This piece holds the I/O shield and eight PCIe brackets at the back of a server case. Datum: x from centre, y forward from the case's rear face, z up from its underside, mm.

- I/O opening: 158.75 x 44.45, lower left corner at x −116.86, z 8.8.
- Brackets: middles at x 55 and every 20.32 after it. They bear on your inner face at y 17. Tabs rest at z 121.5 and point rearward, M3 screws 9.2 left of each middle at y 11.9. Tips are 10.2 wide, 0.86 thick, and reach z 1.5.
- Rear panel: inner face y 1, open behind the I/O and slots. M3 screws come through it at (−105, 64), (10, 64), (75, 126.5), (180, 126.5).
- Below: the panel's flange, top at z 2; 3 mm rivets at y 8, x −76, 44, 164.
- Beside the I/O opening: a tab of the supply plate lies on the rear panel, y 1 to 2. It reaches x −115, from z 66.5 to 76.5; keep clear of it.

A plug can push one card forward with 40 N, and the board mustn't feel it. 3,000 a year.

Everything hangs on one flat face at y 17, so I make it a single 1.0 mm galvanised DX51D sheet, turret-punched, with seven brake bends.

The top folds rearward into a ledge at z 121.5 over the slots and at z 59 over the I/O opening. Each ledge then turns up 9.5 mm against the rear panel, where tapped collars take the four screws. Collars in the high ledge take the bracket screws. A foot runs rearward onto the panel's flange under the three rivets, so the frame is held at top and bottom.

The slot windows are 12.5 mm wide, leaving 7.8 mm webs for the brackets to bear on.

Each tip goes behind a raised bridge at z 9 with a 1.2 mm gap. The bridge is 17.5 mm long and 2 mm wide. If it took the whole 40 N, spread over the tip, its ends would see about 77.6 N mm / 0.333 mm³ = 233 MPa against some 270. That is close, so it needs a test.

CAD program (FreeCAD, mm):

```python
"""Slot frame."""

import math

import FreeCAD as App
import Part
from FreeCAD import Vector

T = 1.0                     # sheet; every bend has an inside radius of one thickness
BEND = 2 * T                # from a flange's outer face to the start of its bend
COLLAR = 1.0                # height of a tapped collar: four M3 threads, as many as the hole's metal gives
RIVET_SINK = (3.2, 5.5, 120)    # countersinks: hole, mouth, cone
SLIT = 2
FIRST_SLOT = 55             # middle of the bracket next to the I/O opening
FIRST_CARD = FIRST_SLOT - 7.16      # PCIe: the middle plane of its card
COL_A = FIRST_CARD + 126.03         # ATX: hole A, the board's datum
REAR_FLOOR_RIVETS = [(x, 8) for x in (-76, 44, 164)]
SUPPLY_TAB = 5
SLOT_Y = 17                 # its inner face
IO_W, IO_H, IO_BOTTOM = 158.75, 44.45, 8.8
IO_LEFT = COL_A - 131.98 - IO_W
IO_TOP = 59
FRAME_LEFT, FRAME_STEP, FRAME_RIGHT = -121, 42, 210
SLOT_PITCH = 20.32
SLOTS = [FIRST_SLOT + k * SLOT_PITCH for k in range(8)]
WINDOW_W, WINDOW_Z = 12.5, (16, 112)
LEDGE_Z, UPSTAND = 121.5, 9.5
FOOT_Z, FOOT_EDGE = 2 * T, 2.5                  # its foot lies on the rear panel's, under the same rivets
POCKET, POCKET_Z = (17.5, 2, 2.2), 9            # a bridge over each bracket's tip: length, width, height
SLOT_SCREWS = [(-105, 64), (10, 64), (75, 126.5), (180, 126.5)]
NOTCH_AT = (-9.2, -5.1)


def bent(corners, along):
    """A bent sheet; each corner of its section has a radius, 0 where it is sharp."""
    edges = []
    start = corners[0][0]
    for i in range(1, len(corners)):
        corner, radius = corners[i]
        if radius:
            before = corner + (corners[i - 1][0] - corner).normalize() * radius
            after = corner + (corners[i + 1][0] - corner).normalize() * radius
            middle = corner + (before + after - corner * 2) * (1 - math.sqrt(0.5))
            edges.append(Part.LineSegment(start, before).toShape())
            edges.append(Part.Arc(before, middle, after).toShape())
            start = after
        else:
            edges.append(Part.LineSegment(start, corner).toShape())
            start = corner
    edges.append(Part.LineSegment(start, corners[0][0]).toShape())
    return Part.Face(Part.Wire(edges)).extrude(along)


def ledge(top, start, end):
    """A ledge that folds rearward from the slotted face and up at its edge."""
    section = [
        (SLOT_Y, top - BEND - T, 0),
        (SLOT_Y, top, BEND),
        (2 * T, top, T),
        (2 * T, top + UPSTAND, 0),
        (T, top + UPSTAND, 0),
        (T, top - T, BEND),
        (SLOT_Y - T, top - T, T),
        (SLOT_Y - T, top - BEND - T, 0),
    ]
    return bent([(Vector(start, y, z), r) for y, z, r in section], Vector(end - start, 0, 0))


def side(edge, way, top):
    """A side flange; way points from its outer face to the middle of the frame."""
    section = [
        (edge + way * (BEND + T), SLOT_Y, 0),
        (edge, SLOT_Y, BEND),
        (edge, T, 0),
        (edge + way * T, T, 0),
        (edge + way * T, SLOT_Y - T, T),
        (edge + way * (BEND + T), SLOT_Y - T, 0),
    ]
    return bent([(Vector(x, y, low + T), r) for x, y, r in section],
                Vector(0, 0, top - BEND - T - (low + T)))


COVER_SCREWS = [(x + NOTCH_AT[0], SLOT_Y + NOTCH_AT[1]) for x in SLOTS]

left, right, low = FRAME_LEFT + BEND, FRAME_RIGHT - BEND, FOOT_Z + BEND

# panel with the I/O opening and the slot windows
corners = [
    (left, low),
    (right, low),
    (right, LEDGE_Z - BEND),
    (FRAME_STEP, LEDGE_Z - BEND),
    (FRAME_STEP, IO_TOP - BEND - T),
    (FRAME_STEP - SLIT, IO_TOP - BEND - T),
    (FRAME_STEP - SLIT, IO_TOP - BEND),
    (left, IO_TOP - BEND),
]
panel = Part.makePolygon([Vector(x, SLOT_Y, z) for x, z in corners + corners[:1]])
frame = Part.Face(panel).extrude(Vector(0, -T, 0))
openings = [Part.makeBox(IO_W, T, IO_H, Vector(IO_LEFT, SLOT_Y - T, IO_BOTTOM))]
for x in SLOTS:
    openings.append(Part.makeBox(WINDOW_W, T, WINDOW_Z[1] - WINDOW_Z[0],
                                 Vector(x - WINDOW_W / 2, SLOT_Y - T, WINDOW_Z[0])))
frame = frame.cut(openings)

# flanges
section = [
    (SLOT_Y, low + T, 0),
    (SLOT_Y, FOOT_Z, BEND),
    (FOOT_EDGE, FOOT_Z, 0),
    (FOOT_EDGE, FOOT_Z + T, 0),
    (SLOT_Y - T, FOOT_Z + T, T),
    (SLOT_Y - T, low + T, 0),
]
foot = bent([(Vector(left + T, y, z), r) for y, z, r in section],
            Vector(right - left - 2 * T, 0, 0))
frame = frame.multiFuse([
    ledge(IO_TOP, left + SUPPLY_TAB, FRAME_STEP - SLIT),
    ledge(LEDGE_Z, FRAME_STEP, right),
    foot,
    side(FRAME_LEFT, 1, IO_TOP),
    side(FRAME_RIGHT, -1, LEDGE_Z),
]).removeSplitter()

# rivet holes in the foot
frame = frame.cut([Part.makeCylinder(RIVET_SINK[0] / 2, T, Vector(x, y, FOOT_Z))
                   for x, y in REAR_FLOOR_RIVETS])

# bridges: strips that are cut along both sides and raised
length, width, height = POCKET
ridge = [(-length / 2, 0), (height - length / 2, height), (length / 2 - height, height), (length / 2, 0)]
outline = ridge + [(x, h - T) for x, h in reversed(ridge)]
strips, bridges = [], []
for x in SLOTS:
    pocket = Vector(x, SLOT_Y, POCKET_Z - width / 2)
    strips.append(Part.makeBox(length, T, width, pocket + Vector(-length / 2, -T, 0)))
    bridge = Part.makePolygon([pocket + Vector(u, h, 0) for u, h in outline + outline[:1]])
    bridges.append(Part.Face(bridge).extrude(Vector(0, 0, width)))
frame = frame.cut(strips).multiFuse(bridges)

# extruded and tapped holes; the collar stands away from the screw's head
screws = [(Vector(x, T, z), Vector(0, 1, 0)) for x, z in SLOT_SCREWS]
screws += [(Vector(x, y, LEDGE_Z), Vector(0, 0, -1)) for x, y in COVER_SCREWS]
frame = frame.multiFuse([Part.makeCylinder((3 + T) / 2, COLLAR, head + way * T, way)
                         for head, way in screws])
frame = frame.cut([Part.makeCylinder(3 / 2, T + COLLAR, head, way) for head, way in screws])

result = frame.removeSplitter()
Part.show(result)
```
